Inside a robot's wrist, motion passes between two parallel shafts 98 mm apart. They turn at equal speed in opposite directions, and one piece of this design sits on each.

Distances run along the shaft from the face of its bearing's inner ring.
- Shaft: 15 mm, ending 23.5 mm out, with an M6 thread in the end and a 5 × 5 × 14 mm key.
- Bearing: only the inner ring, about 20 mm across, may be touched; the shield round it lies 0.3 mm back. A fixed ring of 26 mm bore surrounds the first 6 mm.
- Gear room: 53.5 mm radius round each shaft, from 6 mm outward.
- Torque: 26 N m at peak; speed up to 3,670 rpm, both ways.
- It must come off for service without heat.
- Grease lubrication.
- 2,000 a year, two per robot.

Equal speeds at 98 mm give two equal gears: module 2 with 49 teeth has a pitch diameter of exactly 98 mm. The tips reach 102 mm and clear the room by 2.5 mm.

At 26 N m the teeth carry 26 / 0.049 = 530 N over a 16 mm face. Case-hardened 16MnCr5 gives hard flanks for the speed and a tough core for the reversals. The blank is turned, the teeth hobbed, the keyway broached. Hardening warps the gear by more than its fit allows, so the bore and the end faces are ground after it, and then the flanks, which run at π × 0.098 × 3,670 / 60 = 19 m/s.

A collar, 23 mm across and 8 mm long, passes through the 26 mm ring to the bearing and keeps the toothed part 2 mm off the room's floor. The 15.02 mm bore slides on the shaft. The gear ends 0.5 mm beyond it, so an end screw and washer clamp the gear and not the shaft. For service a puller draws the gear by two M6 threads, right through it on a 50 mm circle. Plain holes would not do, as the 2 mm behind the toothed part is too little for a puller's claws. The puller's screws go in by 10 to 16 mm, and so stay off the room's floor. The threads are tapped before hardening and painted against carburising, which keeps them soft.

The model, in FreeCAD:

```python
"""Side gear."""

import math
import FreeCAD as App
import Part
from FreeCAD import Vector

SLIP = 0.04  # play of a sliding fit; half of it is added to this bore


def polar(radius, angle):
    return radius * math.cos(math.radians(angle)), radius * math.sin(math.radians(angle))


def circle_of(count, diameter, start=0):
    return tuple(polar(diameter / 2, start + 360 * k / count) for k in range(count))


def spun(corners):
    """A section (radius, height) revolved about the z axis."""
    points = [Vector(r, 0, z) for r, z in corners]
    face = Part.Face(Part.makePolygon(points + points[:1]))
    return face.revolve(Vector(0, 0, 0), Vector(0, 0, 1), 360)


KEY_W = 5


def keyway(width, reach, start, end):
    return Part.makeBox(reach, width, end - start, Vector(0, -width / 2, start))


BACKLASH = 0.15


def gap_flank(module, teeth, count, backlash=BACKLASH, root=1.25):
    """Radius and half angle of the gap between two 20 degree involute teeth, from the root to past the tip."""
    pitch = module * teeth / 2
    base = pitch * math.cos(math.radians(20))

    def involute(r):
        a = math.acos(min(base / r, 1))
        return math.tan(a) - a

    radii = [pitch + module * ((root + 1.1) * k / (count - 1) - root) for k in range(count)]
    return [(r, (math.pi * module / 2 + backlash) / (2 * pitch) + involute(r) - involute(pitch)) for r in radii]


def tooth_gaps(module, teeth, start, end, backlash=BACKLASH):
    flank = [Vector(r * math.cos(a), r * math.sin(a), start) for r, a in gap_flank(module, teeth, 6, backlash)]
    other = [Vector(p.x, -p.y, p.z) for p in flank]
    flank_curve = Part.BSplineCurve()
    flank_curve.interpolate(flank)
    other_curve = Part.BSplineCurve()
    other_curve.interpolate(other)
    wire = Part.Wire([
        flank_curve.toShape(),
        Part.LineSegment(flank[-1], other[-1]).toShape(),
        other_curve.toShape(),
        Part.LineSegment(other[0], flank[0]).toShape(),
    ])
    gap = Part.Face(wire).extrude(Vector(0, 0, end - start))
    return [gap.rotated(Vector(0, 0, 0), Vector(0, 0, 1), (k + 0.5) * 360 / teeth) for k in range(teeth)]


SIDE_GEAR_W, SIDE_GEAR_HUB = 16, 8
module, teeth = 2, 49
bore = 15 + SLIP / 2  # slides on its key; an end screw clamps it
length = SIDE_GEAR_HUB + SIDE_GEAR_W
lead = 0.5

hub_r = 23 / 2  # a collar that bears on a 6002's inner ring
tip_r = module * (teeth + 2) / 2
bore_r = bore / 2

blank = spun([
    (hub_r - lead, 0),
    (hub_r, lead),
    (hub_r, SIDE_GEAR_HUB),
    (tip_r - lead, SIDE_GEAR_HUB),
    (tip_r, SIDE_GEAR_HUB + lead),
    (tip_r, length - lead),
    (tip_r - lead, length),
    (bore_r + lead, length),
    (bore_r, length - lead),
    (bore_r, lead),
    (bore_r + lead, 0),
])

# Two M6 for a puller's screws, kept soft in hardening
puller_threads = [
    Part.makeCylinder(6 / 2, SIDE_GEAR_W + 1.5, Vector(x, y, SIDE_GEAR_HUB - 1))
    for x, y in circle_of(2, 50, 90)
]

part = blank.cut(puller_threads)
part = part.cut(tooth_gaps(module, teeth, SIDE_GEAR_HUB, length))
part = part.cut(keyway(KEY_W, bore_r + 2.3, 0, length))

result = part
Part.show(result)
```
